Two housings, joined face to face, enclose a steering gearbox. From the output axis, the input shaft lies at +156 mm and two steering pinions at -150.2 mm, 34 mm to each side. The gears turning there reach radii of 124, 50 and 38 mm. Bearings start 107 mm from the joint: two of 85 x 19 mm in line at the output, one at the input, and one of 62 x 16 mm at each pinion. A motor with a 130 mm spigot and four M10 bolts on 165 mm seats at 135 mm. Frame bolts of 13 mm pass 170 mm below the output, at -95 and +124 mm, and carry 3 kN m of reaction. They hold the case between two ears of the frame, which stand 12.7 mm from the joint on either side. It holds oil: a shaft seal of 62 x 8 mm closes each output, a seal or cap of 47 x 7 mm the one pinion bore that goes through each housing, and the motor's oil-tight flange the input. Each housing takes an M16 plug, one to drain the oil, the other to fill and breathe. 100 are needed a year.

Sand-cast A356 gives the bearing seats, oil room and motor pad in one piece. The layout is symmetrical about the line of shafts, so one pattern makes both housings. Six screw holes on one side of that line are tapped and their mirror images are plain, so two like castings bolt together with twelve screws.

Walls are 10 mm, with 1.5 degrees of draft. The main room's radius is 131 mm at the joint, which still leaves about 4 mm round the largest gear near the floor.

The reaction is 3,000 / 0.219 = 13.7 kN a bolt, half of it in each housing. On a lug 12.5 mm thick after spot-facing, that presses with 42 MPa.

The bearing seats are bored in one set-up, 0.03 mm under size for a tight fit. Input and pinion seats are 0.3 mm deeper than their bearings, so the joined case can't clamp them.

The drain sits too high. Its hole ends 95 + 8 = 103 mm below the output, but the room reaches 131 mm, so about 0.6 litre of old oil stays in. OIL_PLUG must move from (60, 95) to (0, 116): the hole then ends at 124 mm, still on the flat of the wall, and leaves less than 0.1 litre.

The model, in CadQuery:

```python
"""Gearbox case."""

import math
import cadquery as cq

SPOT_FACE = 26
SPOT_DEEP = 1.5
CROSS_Y = (-989, -607, -191, 191, 770, 989)
GEARBOX_Y = 865
MODULE, PINION_TEETH, MAIN_TEETH, WHEEL_TEETH, STEER_PINION_TEETH = 4, 23, 55, 60, 17
INPUT_AT = MODULE * (PINION_TEETH + MAIN_TEETH) / 2
STEER_APART = MODULE * STEER_PINION_TEETH / 2
STEER_AT = -math.sqrt((MODULE * (WHEEL_TEETH + STEER_PINION_TEETH) / 2) ** 2 - STEER_APART ** 2)
B6209 = (45, 85, 19)
NJ206 = (30, 62, 16)
GRIP = 0.03  # seats of outer rings, needle cups and pins are N7, this much under size
END_FLOAT = 0.3  # at each shoulder of the input shaft and the steering pinions, so that the case doesn't clamp their bearings
CASE_IN, CASE_WALL, CASE_PAD, CASE_NOSE, CASE_FLANGE, CASE_RIM, CASE_DRAFT = 107, 10, 135, 158, 14, 26, 1.5
CASE_ROOMS = [(INPUT_AT, 0, 100), (0, 0, 131), (STEER_AT, STEER_APART, 46), (STEER_AT, -STEER_APART, 46), (0, 0, 131)]
CASE_BOLT_AT, NOSE_R, STEER_BOSS_R, OIL_PLUG = [(0, 25), (0, 72), (1, 80), (1, 109), (2, 115), (2, 160)], 53, 44, (60, 95)
CASE_JACK_AT, LEAD_IN = [(0, 48), (3, -138)], 0.8
CASE_LUG_X = [y - GEARBOX_Y for y in CROSS_Y[-2:]]
CASE_LUG_Y = 170
CASE_LUG_R = 18
CASE_SEAT, LUG_SPOT, SCREW_SPOT, PLUG_BOSS_R, PLUG_BOSS_H = CASE_FLANGE - SPOT_DEEP, 44, 18, 16, 4  # spot faces for ears, screws and plug
PLUG_SEAT = CASE_IN + CASE_WALL + PLUG_BOSS_H - SPOT_DEEP
FITTED_BOLT = (12, 60, 13, 37.5)  # DIN 609: thread, length, shank, its length
FITTED_HOLE = FITTED_BOLT[2] + 0.1
MOTOR_CIRCLE = 165
MOTOR_SPIGOT = 130
MOTOR_D = 200
MOTOR_TAP = (19, 24)


def tan(angle):
    return math.tan(math.radians(angle))


def polar(r, angle, x=0, y=0):
    return x + r * math.cos(math.radians(angle)), y + r * math.sin(math.radians(angle))


def both(values):
    return [s * v for v in values for s in (-1, 1)]


def tangents(circles):
    """For a line drawn anticlockwise round circles (x, y, r): the angles at which it meets and leaves each."""
    leave = [math.degrees(math.atan2(v - y, u - x) - math.acos((r - s) / math.hypot(u - x, v - y))) for (x, y, r), (u, v, s) in zip(circles, circles[1:] + circles[:1])]
    return [(a, a + (b - a) % 360) for a, b in zip(leave[-1:] + leave, leave)]


def around(circles, grow=0, z=0):
    """The closed outline round circles, at height z."""
    outline = cq.Workplane("XY", origin=(0, 0, z))
    for i, ((x, y, r), (a, b)) in enumerate(zip(circles, tangents(circles))):
        start, middle, end = [polar(r + grow, t, x, y) for t in (a, (a + b) / 2, b)]
        outline = outline.lineTo(*start) if i else outline.moveTo(*start)
        outline = outline.threePointArc(middle, end)
    return outline.close()


def cylinders(places, d, low, high):
    return cq.Workplane("XY", origin=(0, 0, low)).pushPoints(places).circle(d / 2).extrude(high - low)


def cone(x, y, z, r1, r2, height):
    return cq.Workplane(obj=cq.Solid.makeCone(r1, r2, height, cq.Vector(x, y, z)))


def inside_corners(part):
    """The sharp edges at which a piece is hollow."""
    solid = part.solids().val()
    sides = [(face, face.Edges()) for face in solid.Faces()]
    corners = []
    for edge in solid.Edges():
        middle = edge.positionAt(0.5)
        normals = [face.normalAt(middle).normalized() for face, edges in sides if any(edge.isSame(e) for e in edges)]
        if len(normals) < 2:
            continue
        across = normals[0] - normals[1]
        if across.Length > 0.3 and solid.isInside(middle + across.normalized() * 0.3):
            corners.append(edge)
    return corners


INPUT_SEAT, NOSE_SEAT, STEER_SEAT = CASE_IN + B6209[2], CASE_IN + 2 * B6209[2], CASE_IN + NJ206[2]
INPUT_FLOOR, STEER_FLOOR = INPUT_SEAT + END_FLOAT, STEER_SEAT + END_FLOAT
SEAT_85, SEAT_62 = (d - GRIP for d in (B6209[1], NJ206[1]))
MOTOR_RECESS = MOTOR_SPIGOT + 0.15


def on_flange(places):
    return [polar(CASE_ROOMS[k][2] + CASE_WALL + CASE_RIM / 2 + 1, angle, *CASE_ROOMS[k][:2]) for k, angle in places]


CASE_BOLTS = on_flange(CASE_BOLT_AT)  # tapped; their mirror images are plain
CASE_PLAIN = [(x, -y) for x, y in CASE_BOLTS]
CASE_JACKS = on_flange(CASE_JACK_AT)  # tapped; screws in them part the halves
CASE_DOWELS = [(INPUT_AT + CASE_ROOMS[0][2] + CASE_WALL + CASE_RIM / 2, 0), (STEER_AT - CASE_ROOMS[2][2] - CASE_WALL - CASE_RIM / 2, 0)]
CASE_LUGS = [(x, y) for x in CASE_LUG_X for y in both([CASE_LUG_Y])]
MOTOR_BOLTS = [polar(MOTOR_CIRCLE / 2, 45 + 90 * k) for k in range(4)]
CASE_BORES = [((0, 0), SEAT_85, CASE_IN, NOSE_SEAT), ((0, 0), 62, NOSE_SEAT, CASE_NOSE), ((INPUT_AT, 0), SEAT_85, CASE_IN, INPUT_FLOOR), ((INPUT_AT, 0), 76, INPUT_FLOOR, CASE_PAD),
              ((INPUT_AT, 0), MOTOR_RECESS, CASE_PAD - 4, CASE_PAD), ((STEER_AT, STEER_APART), SEAT_62, CASE_IN, STEER_FLOOR), ((STEER_AT, STEER_APART), 52, STEER_FLOOR, STEER_SEAT + 2),
              ((STEER_AT, -STEER_APART), SEAT_62, CASE_IN, STEER_FLOOR), ((STEER_AT, -STEER_APART), 47, STEER_FLOOR, CASE_PAD)]


def case_room():
    return around(CASE_ROOMS).extrude(CASE_IN, taper=CASE_DRAFT).faces(">Z").edges().fillet(4)


def case_casting():
    """The outside of one half as cast."""
    roof = CASE_IN + CASE_WALL
    case = around(CASE_ROOMS, CASE_WALL).extrude(roof, taper=CASE_DRAFT).faces(">Z").edges().fillet(4)
    case = case.union(around(CASE_ROOMS, CASE_WALL + CASE_RIM).extrude(CASE_FLANGE, taper=CASE_DRAFT))
    for x, y in CASE_LUGS:
        case = case.union(around([(x, y, CASE_LUG_R), (x, 0.75 * y, CASE_LUG_R + 10)]).extrude(CASE_FLANGE, taper=CASE_DRAFT))
    case = case.union(cone(0, 0, CASE_IN, NOSE_R + 1, NOSE_R - 1, CASE_NOSE - CASE_IN))
    case = case.union(cone(INPUT_AT, 0, CASE_IN, MOTOR_D / 2 - 2, MOTOR_D / 2 - 3, CASE_PAD - CASE_IN))
    steer_boss = around([(STEER_AT, y, STEER_BOSS_R) for y in both([STEER_APART])], z=CASE_IN)
    case = case.union(steer_boss.extrude(CASE_PAD - CASE_IN, taper=CASE_DRAFT))
    case = case.union(cone(*OIL_PLUG, roof, PLUG_BOSS_R, PLUG_BOSS_R - PLUG_BOSS_H * tan(2 * CASE_DRAFT), PLUG_BOSS_H))
    return case.newObject(inside_corners(case)).fillet(2)


case = case_casting().cut(case_room())
for centre, d, low, high in CASE_BORES:
    case = case.cut(cylinders([centre], d, low, high))
    if low == CASE_IN:
        case = case.cut(cone(*centre, low, d / 2 + LEAD_IN, d / 2, LEAD_IN))
for places, d in ((CASE_BOLTS + CASE_JACKS + CASE_DOWELS, 8), (CASE_PLAIN, 9), (CASE_LUGS, FITTED_HOLE)):
    case = case.cut(cylinders(places, d, 0, CASE_FLANGE))
for places, d, z in ((CASE_PLAIN, SCREW_SPOT, CASE_SEAT), (CASE_LUGS, LUG_SPOT, CASE_SEAT), ([OIL_PLUG], SPOT_FACE, PLUG_SEAT)):
    case = case.cut(cylinders(places, d, z, z + SPOT_DEEP))
motor_places = [(INPUT_AT + x, y) for x, y in MOTOR_BOLTS]
for d, deep in zip((10, 8.5), MOTOR_TAP):
    case = case.cut(cylinders(motor_places, d, CASE_PAD - deep, CASE_PAD))
case = case.cut(cylinders([OIL_PLUG], 16, CASE_IN, PLUG_SEAT))

result = case
```
